- This part closes a clamp from below round the arm tube of a cargo drone, and so holds the motor up there in place.
- Measure from the tube's axis, z up, y across. The tube is carbon, 50 mm outside with a 2 mm wall.
- The upper half ends at z = 0.25. It has M4 threads at y = ±29.5, of which the lowest 15 mm are free for screws from below. The screws are M4 × 30 socket heads, 7 mm across the head, and should engage at least 10 mm.
- At one of the three clamps on each arm, an M4 × 8 screw must enter a 4.2 mm hole in the tube's underside, to fix the clamp along and round the tube. Any cap may land in that place.
- Pull on the clamp: up to 1,700 N, with vibration and rain.
- Twelve to an aircraft, 3,600 a year.

A 30 mm screw that must engage 10 mm, but no more than 15 mm, fixes the depth of the ears. I put the head seats at z = −17, which gives 12.75 mm of thread.

Between the ears the cap follows the tube with a 30 mm outer radius, so its wall is 5 mm at the sides. It is cut flat at z = −29. That leaves 4 mm under the tube, tapped M4. The 8 mm locating screw passes this and the 2 mm tube wall, and stands 2 mm inside. Every cap gets the thread, so there is only one part to stock.

It is milled from 6061-T6, 12 mm thick, as one profile with three drilled holes. A 1.5 mm fillet eases the corner between ear and body, and ends 0.5 mm short of the screw head. The upper face lies 0.25 mm below the axis, so a 0.5 mm gap stays open for clamping.

Bare aluminium corrodes against carbon in the rain, so the cap is anodised black and sealed after it is milled, drilled and tapped. The film is 0.01 mm thick, which still lets the M4 screw into its thread. Its screws go in with medium-strength threadlocker, against the vibration.

The model, in CadQuery:

```python
"""Tube cap, anodised black after tapping: bare aluminium would corrode against the carbon tube."""

import cadquery as cq

TUBE_D = 50
CLAMP_W, CLAMP_T, CLAMP_H, CLAMP_GAP, CLAMP_SCREW = 68, 12, 29, 0.25, 29.5
CAP_R, CAP_EAR = 30, 17

CLAMP_HOLES = [(0, s * CLAMP_SCREW) for s in (1, -1)]

envelope = (
    cq.Workplane("XY")
    .box(CLAMP_T, CLAMP_W, CLAMP_H - CLAMP_GAP, centered=(True, True, False))
    .translate((0, 0, -CLAMP_H))
)
bore = cq.Workplane("YZ").circle(TUBE_D / 2).extrude(CLAMP_T / 2, both=True)
clamp_holes = cq.Workplane("XY").pushPoints(CLAMP_HOLES).circle(4.5 / 2).extrude(-CAP_EAR)
centre_hole = cq.Workplane("XY").circle(4 / 2).extrude(-CLAMP_H)

result = (
    cq.Workplane("YZ")
    .circle(CAP_R)
    .extrude(CLAMP_T / 2, both=True)
    .union(cq.Workplane("XY").box(CLAMP_T, CLAMP_W, 2 * CAP_EAR))
    .intersect(envelope)
    .edges("|X")
    .filter(lambda e: abs(e.Center().z + CAP_EAR) < 0.01 and abs(e.Center().y) < CAP_R)
    .fillet(1.5)
    .cut(bore)
    .cut(clamp_holes)
    .cut(centre_hole)
)
```
